We need the short support that carries a transformer's lower clamp above its foot.

- Below: the flat top of a steel foot, 140 mm wide.
- Above: the underside of the clamp's flange, 60 mm higher. The flange is 8 thick and reaches 30 inward and 25 outward from the support's axis.
- An M12 x 30 bolt comes down through the flange on that axis, with a 1 mm serrated washer under its head. The washer bites through the clamp's paint, and the bolt carries the protective earth between clamp and foot.
- An insulating sheet on the foot begins 30 mm inward of the axis. Stay off it.

Standing, each support carries about 3.5 kN. When the transformer is hoisted, the core may hang on the feet, and each support is then pulled with up to 7 kN. The room is dry. We build 300 transformers with four supports each, so 1200 a year.

The pull governs, not the weight: 7 kN on an M12 thread (84 mm²) is 83 MPa in the bolt, while 3.5 kN on the solid steel is under 3 MPa.

I turn it from 45 mm S235 bar, 60 long, and weld it to the foot, which is also steel. The diameter comes from the flange. A radius of 22.5 keeps the whole top under it, with 2.5 to spare at the outer edge, and stays 7.5 off the insulating sheet.

The bolt reaches 30 − 8 − 1 = 21 mm into the post, so the thread is 24 deep. The tap drill runs 3 further to give the tap room, and that still leaves about 30 mm solid below. Both ends have a 1 mm chamfer, and the thread's mouth is countersunk. After welding, the foot and its posts are painted, with the threads plugged: the earth passes from bolt to post there, and paint could break it.

CAD program (CadQuery, mm):

```python
"""Post."""

import math
import cadquery as cq

TAP_DRILL, TAP_RUNOUT = {4: 3.3, 8: 6.8, 10: 8.5, 12: 10.2, 16: 14}, {10: 2.5, 12: 3}
DRILL_ANGLE = 140
MOUTH_CHAMFER = 0.25
DRILL_POINT = 1 / math.tan(math.radians(DRILL_ANGLE / 2))  # of the drill's radius
POST_D = 45
POST_H = 60
POST_CHAMFER = 1
POST_THREAD = 24


def blind_hole(d, depth):
    """What a drill takes out under z = 0; depth is that of the full diameter."""
    return (
        cq.Workplane("XZ")
        .polyline([(0, 0), (0, -depth - DRILL_POINT * d / 2), (d / 2, -depth), (d / 2, 0)])
        .close()
        .revolve(360, (0, 0), (0, 1))
    )


def blind_thread(d, depth):
    """A tapped hole under z = 0, countersunk, with the tap drill running on past the thread."""
    thread = (
        cq.Workplane("XZ")
        .polyline([
            (0, 0),
            (0, -depth),
            (d / 2, -depth),
            (d / 2, -MOUTH_CHAMFER),
            (d / 2 + MOUTH_CHAMFER, 0),
        ])
        .close()
        .revolve(360, (0, 0), (0, 1))
    )
    return blind_hole(TAP_DRILL[d], depth + TAP_RUNOUT[d]).union(thread)


post = (
    cq.Workplane("XY")
    .circle(POST_D / 2)
    .extrude(POST_H)
    .edges("%CIRCLE")
    .chamfer(POST_CHAMFER)
    .cut(blind_thread(12, POST_THREAD).translate((0, 0, POST_H)))
)

result = post
```
